Four posts join the two plates of a small quadcopter. I need one design for all of them, 800 a year.

The datum is the top face of the lower plate, on the post's axis. The underside of the upper plate is 14 mm above it; that gap keeps the lower plate level with the propeller tips. Both plates have 2.2 mm holes on the axis for M2 screws, which reach up to 5 mm past the plate faces. Propeller tips pass 7 mm from the axis, so stay within a 5 mm radius.

In a 40 N bump on the lower plate, each post passes about 10 N sideways to the upper plate. The drone flies indoors and is taken apart often for repair.

Frequent dismantling calls for metal threads, so the post is turned from aluminium 6061-T6 bar, then black anodised.

It is 14 mm long and 3.5 mm in diameter. That leaves 0.75 mm of wall outside an M2 thread and keeps well clear of the blades. A 1.6 mm hole runs right through, tapped 6 mm deep from each end, which gives the longest screw 1 mm to spare.

With both ends held, 10 N across 14 mm bends each end by 10 x 14 / 2 = 70 N mm. The weakest section is the end face, 3.1 mm across inside its 0.2 mm chamfer. Its modulus is 2.4 mm³, so the stress is about 29 MPa, far below yield.

Both ends are alike, so the post can't be fitted upside down.

The part in FreeCAD (millimetres):

```python
"""Post."""

import FreeCAD as App
import Part
from FreeCAD import Vector

post_d, post_h, post_thread, post_chamfer = 3.5, 14, 6, 0.2  # the posts bring the lower plate level with the blade tips
m2 = 2
m2_core = 1.6

post = Part.makeCylinder(post_d / 2, post_h)
post = post.makeChamfer(post_chamfer, [e for e in post.Edges if isinstance(e.Curve, Part.Circle)])
post = post.cut(Part.makeCylinder(m2_core / 2, post_h))
for z in (0, post_h - post_thread):
    post = post.cut(Part.makeCylinder(m2 / 2, post_thread, Vector(0, 0, z)))

result = post
Part.show(result)
```
